A camera head turns endlessly on top of a robot's mast. Design its standing foot, which joins the mast, holds the fixed spindle and keeps rain out of the bearings. Heights are in mm from the mast's top plate.

- Mast plate: M6 threads on a square of 96 x 96, cable bore of 24 in the middle.
- Spindle: an 18 mm pilot, and a flange 44 across whose underside stands at 6. Four M4 threads on a 35 circle take countersunk screws from below.
- A shaft seal of 45 x 62 x 7 stands here and runs on the turning hub, 45 across, which reaches down to 14.
- The turning cover begins at 34.5.
- The head weighs about 3.7 kg; jolts of 5 g act some 100 above the plate.
- Outdoors, -19 to 55 °C. 80 a year.

Seal and spindle must share one axis, or the lip wears on one side. I therefore mill the foot from a block of 6061 and bore the 62 mm seal seat and the 18 mm pilot in one set-up.

The body is 92 mm square and 33 mm high, which leaves 1.5 mm under the turning cover. A 56 mm chamber gives the 45 mm hub 5.5 mm all round and ends on a 6 mm floor, which carries the spindle's flange and takes the sunk M4 heads.

The M6 screws stand in the corners of a 112 mm flange, 5 mm thick. With square corners the body would foul their heads. A corner radius of 16 mm clears them by about 4 mm.

Jolts give 3.7 x 9.81 x 5 x 0.1 = 18 N m, or about 95 N on each M6 screw of the pulled pair. The foot is tumbled and powder-coated. Seal seat, chamber and pilot are masked: a coat of 0.08 mm would narrow each bore by 0.16 mm, and the spindle's pilot would not go in.

The seal is up to 0.35 mm larger than its seat, so a square mouth can shave it as it is pressed in. A lead-in 1 mm deep, at 20° to the axis, opens the mouth to 62.7 mm and leaves 6 mm of straight seat to hold the seal.

The model, in CadQuery:

```python
"""Head base."""

import math
import cadquery as cq

CLEAR = {3: 3.4, 4: 4.5, 5: 5.5, 6: 6.6, 8: 9, 10: 11, 12: 12.5, 16: 16.5}
SUNK_HEAD = 2.24  # ISO 10642 head over thread diameter

PLATE_SCREWS = (48, 48)
BASE_FLANGE, BASE_W, BASE_H, BASE_FLOOR, BASE_ROOM, BASE_PILOT = (112, 5), 92, 33, 6, 56, 18
BASE_FLANGE_R = 8
BASE_R = 16
SEAL = (45, 62, 7)
SEAL_LEAD_IN = (1, 20)  # at the mouth of the seal's seat: depth, degrees to the axis
SPINDLE_SCREWS = 35

flange = (
    cq.Workplane("XY")
    .box(BASE_FLANGE[0], BASE_FLANGE[0], BASE_FLANGE[1], centered=(True, True, False))
    .edges("|Z")
    .fillet(BASE_FLANGE_R)
)
body = (
    cq.Workplane("XY")
    .box(BASE_W, BASE_W, BASE_H, centered=(True, True, False))
    .edges("|Z")
    .fillet(BASE_R)
)

seat_r, (lead_in, angle) = SEAL[1] / 2, SEAL_LEAD_IN
bore = (
    cq.Workplane("XZ")
    .polyline([
        (0, 0),
        (BASE_PILOT / 2, 0),
        (BASE_PILOT / 2, BASE_FLOOR),
        (BASE_ROOM / 2, BASE_FLOOR),
        (BASE_ROOM / 2, BASE_H - SEAL[2]),
        (seat_r, BASE_H - SEAL[2]),
        (seat_r, BASE_H - lead_in),
        (seat_r + lead_in * math.tan(math.radians(angle)), BASE_H),
        (0, BASE_H),
    ])
    .close()
    .revolve(360, (0, 0, 0), (0, 1, 0))
)

result = (
    flange.union(body)
    .cut(bore)
    .faces("<Z")
    .workplane(origin=(0, 0, 0))
    .rarray(2 * PLATE_SCREWS[0], 2 * PLATE_SCREWS[1], 2, 2)
    .hole(CLEAR[6], BASE_FLANGE[1])
    .faces("<Z")
    .workplane(origin=(0, 0, 0))
    .polarArray(SPINDLE_SCREWS / 2, 45, 360, 4)
    .cskHole(CLEAR[4], SUNK_HEAD * 4 + 0.2, 90, BASE_FLOOR)
)
```
